Front rod of a double-rod air cylinder; datum is its tip.
- The customer's load screws onto male M14 x 1.5 at the tip, about 20 mm of thread, and a spanner must hold the rod meanwhile.
- A 16 mm bush and rod seal run on it. With the rod retracted, the seal sits 33 to 36 mm from the tip; the rod is fitted through the seal thread first.
- At 87.5 mm it must seat a magnet holder 4.2 mm long and then a piston 7.3 mm long, both with 11 mm bores, sealed by an 11 x 1.5 O-ring.
- Beyond them a rear rod clamps the stack. Its socket is 11 mm for 4 mm, then M10 to 20.5 mm deep.
- Loads: 603 N along the axis either way, 10 N sideways at the tip.
- Speed 500 mm/s; 3,000 a year.

The seal needs a hard, smooth shaft, so this is C45 bright bar, ground to 15.9 mm and hard chromed. The ends are turned first.

The 87.5 mm body ends in a square shoulder that seats the magnet holder. Behind it a 10.96 mm shank centres the holder and piston, and runs 3 mm into the rear rod's 4 mm pilot, so the clamp closes on the piston and not on the pilot's bottom. An M10 thread, 15 mm long with its relief, draws the stack together. The 7.8 mm relief is the weakest section: 603/47.8 = 13 MPa, and at most 10 × 102/46.6 = 22 MPa of bending from the side load at the tip, plus preload.

At the front, a 30° cone rises from the 13 mm neck behind the M14 thread to the full diameter, so the seal opens gradually as it slides on. Two flats 14 mm across take a spanner. But the seal must cross them as it is fitted, and a flat with a square end would meet it with a step 0.95 mm high, whose sharp edge can cut the lip. So each flat runs out to the full diameter in a 30° slope, from 28 to 29.7 mm from the tip, and in service the slopes never reach the seal at 33 mm. All edges of the flats and slopes, which the program leaves sharp, are rounded and polished after milling.

The part in CadQuery (millimetres):

```python
"""Piston rod. z = 0 is the tip; the stud at the other end carries the piston."""

from math import radians, tan
import cadquery as cq

STROKE = 45
EDGE = 0.3  # lead-in on bores and spigots
THREAD_LEAD = 0.7  # chamfer at a thread's start, in pitches
ROD_COLLAR_DEPTH = 14.5
ROD_D = 16
ROD_GROUND_D = ROD_D - 0.1  # the chrome and the pressed bush's closing take half of this play
ROD_THREAD, ROD_PITCH = 14, 1.5  # M14 x 1.5
ROD_END_L, ROD_THREAD_L = 23.5, 21
ROD_NECK_D, ROD_NECK_L, ROD_LEAD_ANGLE = 13, 1, 30  # the thread runs out into a neck, and a cone leads the rod seal on
ROD_FLATS, ROD_FLATS_L = 14, 4.5
ROD_OUT = 4  # from the tube to ROD_END_L on the retracted rod, a point on the lead cone
STUD_D, STUD_PLAY, STUD_PILOT = 11, 0.04, 3  # carries the piston and centres the rear rod
STUD_THREAD, STUD_PITCH, STUD_THREAD_L = 10, 1.5, 15  # M10
STUD_NECK_D = 7.8
NECK_W = 2
END_GAP = 0.5  # a stop on the rear rod lands first; if it is backed out, the magnet holder lands on the collar of the bush and seal
PISTON_L = 7.3
HOLDER_L = 4.2
ROD_TIP_X = -(STROKE + ROD_OUT + ROD_END_L)
HOLDER_X = ROD_COLLAR_DEPTH + END_GAP
ROD_BODY_L = HOLDER_X - ROD_TIP_X
STUD_SHANK_END = ROD_BODY_L + HOLDER_L + PISTON_L + STUD_PILOT
ROD_L = STUD_SHANK_END + STUD_THREAD_L


def cone(d1, d2, z, angle):
    """The two (diameter, z) ends of a cone that starts at z and slopes by an angle to the axis."""
    return [(d1, z), (d2, z + abs(d2 - d1) / 2 / tan(radians(angle)))]


def flats_section(across, diameter, z):
    """Sketch at z of what two spanner flats take off a round."""
    width = diameter - across / 2
    x = (diameter + across / 2) / 2
    return cq.Workplane("XY", origin=(0, 0, z)).pushPoints([(-x, 0), (x, 0)]).rect(width, diameter)


ROD_RUN_OUT = cone(ROD_NECK_D, ROD_THREAD, ROD_THREAD_L, -ROD_LEAD_ANGLE)[::-1]
ROD_LEAD = cone(ROD_NECK_D, ROD_GROUND_D, ROD_THREAD_L + ROD_NECK_L, ROD_LEAD_ANGLE)

shank = STUD_D - STUD_PLAY
rod_chamfer = THREAD_LEAD * ROD_PITCH
stud_chamfer = THREAD_LEAD * STUD_PITCH

# (diameter, z) points from the tip to the end of the stud
outline = [
    (ROD_THREAD - 2 * rod_chamfer, 0),
    (ROD_THREAD, rod_chamfer),
    *ROD_RUN_OUT,
    *ROD_LEAD,
    (ROD_GROUND_D, ROD_BODY_L - EDGE),
    (ROD_GROUND_D - 2 * EDGE, ROD_BODY_L),
    (shank, ROD_BODY_L),
    (shank, STUD_SHANK_END - EDGE),
    (shank - 2 * EDGE, STUD_SHANK_END),
    (STUD_NECK_D, STUD_SHANK_END),
    (STUD_NECK_D, STUD_SHANK_END + NECK_W),
    (STUD_THREAD, STUD_SHANK_END + NECK_W),
    (STUD_THREAD, ROD_L - stud_chamfer),
    (STUD_THREAD - 2 * stud_chamfer, ROD_L),
]
rod = (
    cq.Workplane("XZ")
    .polyline([(0, 0), *[(d / 2, z) for d, z in outline], (0, ROD_L)])
    .close()
    .revolve(360, (0, 0, 0), (0, 1, 0))
)

rod = rod.cut(flats_section(ROD_FLATS, ROD_D, ROD_THREAD_L).extrude(ROD_END_L + ROD_FLATS_L - ROD_THREAD_L))
# Each flat runs out in a slope that lifts the rod seal; the edges of both, sharp here, are rounded and polished
rod = rod.cut(
    flats_section(ROD_FLATS, ROD_D, ROD_END_L + ROD_FLATS_L).extrude(ROD_D - ROD_FLATS, taper=ROD_LEAD_ANGLE)
)

result = rod
```
